Under each motor of a spraying drone, a pod houses the speed controller; this part closes it from below and must carry away the controller's heat, put at 25 W in loaded hover. The datum is the rotor's axis and the pod's lower rim. In plan, the rim is a 90 mm circle that runs in tangents to a flat nose, 46 mm wide and 68 mm inboard. It has M3 threads 38 mm outboard, and 35 mm inboard at 26 mm to either side. The controller, 54 x 40 x 23 mm, is centred on the axis and needs at least 18 mm above it for its leads; the pod's ceiling is 36.4 mm above the rim. Propeller wash passes outside, and any water that gets in must leave. Yearly need: 1,200.

Heat decides the material: the controller lies directly on metal that the propeller wash cools. I mill the cover from 6061 plate in two set-ups. Its temperature is still to be tested.

Between rim and ceiling, the controller would leave only 13.4 mm for its leads. The cover is therefore an 8 mm deep tray with a 1.5 mm floor, which lowers the controller by 6.5 mm and leaves 19.9 mm. The thin floor also keeps the heat's path short.

The outline stays 0.5 mm inside the pod's, so small errors don't leave an overhang. Solid lobes round the three 3.4 mm holes take the screws' clamping. A 3 mm hole, 56 mm inboard, drains the tray. The lower edge is rounded by 4 mm, which thins the wall to about 0.9 mm there; I accept this because the cover carries little load.

The part in CadQuery (millimetres):

```python
"""Pod cover. The origin is on the rotor's axis in the cover's underside, so the pod's rim is at z = 8; +x points outboard."""

import math
import cadquery as cq

M3_CLEAR = 3.4
POD_R, POD_NOSE, NOSE_W = 45, -68, 46
POD_WALL = 1.6
ROOM_NOSE_W = 34
COVER_LOBES, LOBE_R = [(38, 0, 0), (-35, 26, 112), (-35, -26, 248)], 4.5  # place and bearing
COVER_T = 8
COVER_FLOOR = 1.5
COVER_INSET = 0.5
COVER_EDGE = 4
DRAIN_X, DRAIN_D = -56, 3


def tan(degrees):
    return math.tan(math.radians(degrees))


def polar(radius, degrees):
    return radius * math.cos(math.radians(degrees)), radius * math.sin(math.radians(degrees))


COVER_HOLES = [(x, y) for x, y, _ in COVER_LOBES]


def flank_bearing(width):
    """Where a straight flank from a nose of that width touches the pod's circle."""
    return math.degrees(math.atan2(width / 2, POD_NOSE) - math.acos(POD_R / math.hypot(POD_NOSE, width / 2)))


def teardrop(inset, width=NOSE_W):
    """Plan of the pod: a circle that runs out in two tangents to the flat nose."""
    touch = flank_bearing(width)
    x, y = polar(POD_R - inset, touch)
    nose = POD_NOSE + inset
    half = y + (x - nose) / tan(touch)
    return (
        cq.Workplane("XY")
        .moveTo(x, -y)
        .threePointArc((POD_R - inset, 0), (x, y))
        .lineTo(nose, half)
        .lineTo(nose, -half)
        .close()
    )


def pod_room(inset):
    """Plan of the controller's room, with a lobe for each cover screw."""
    plan = teardrop(inset, ROOM_NOSE_W).extrude(-1)
    for x, y, angle in COVER_LOBES:
        dx, dy = polar(5, angle)
        lobe = (
            cq.Workplane("XY")
            .pushPoints([(x + dx, y + dy)])
            .slot2D(10 + 2 * LOBE_R, 2 * LOBE_R, angle)
            .extrude(2, both=True)
        )
        plan = plan.cut(lobe)
    return plan.faces(">Z").wires().toPending().offset2D(-6.5).offset2D(6.5)


# the speed controller's heat sink
cover = (
    teardrop(COVER_INSET)
    .extrude(COVER_T)
    .edges("|Z and <X")
    .fillet(5)
    .faces("<Z")
    .edges()
    .fillet(COVER_EDGE)
)
room = pod_room(POD_WALL + 1).extrude(COVER_T, combine=False)
cover = cover.cut(room.translate((0, 0, COVER_FLOOR)))
cover = cover.cut(cq.Workplane("XY").pushPoints(COVER_HOLES).circle(M3_CLEAR / 2).extrude(COVER_T))
cover = cover.cut(cq.Workplane("XY").center(DRAIN_X, 0).circle(DRAIN_D / 2).extrude(COVER_T))

result = cover
```
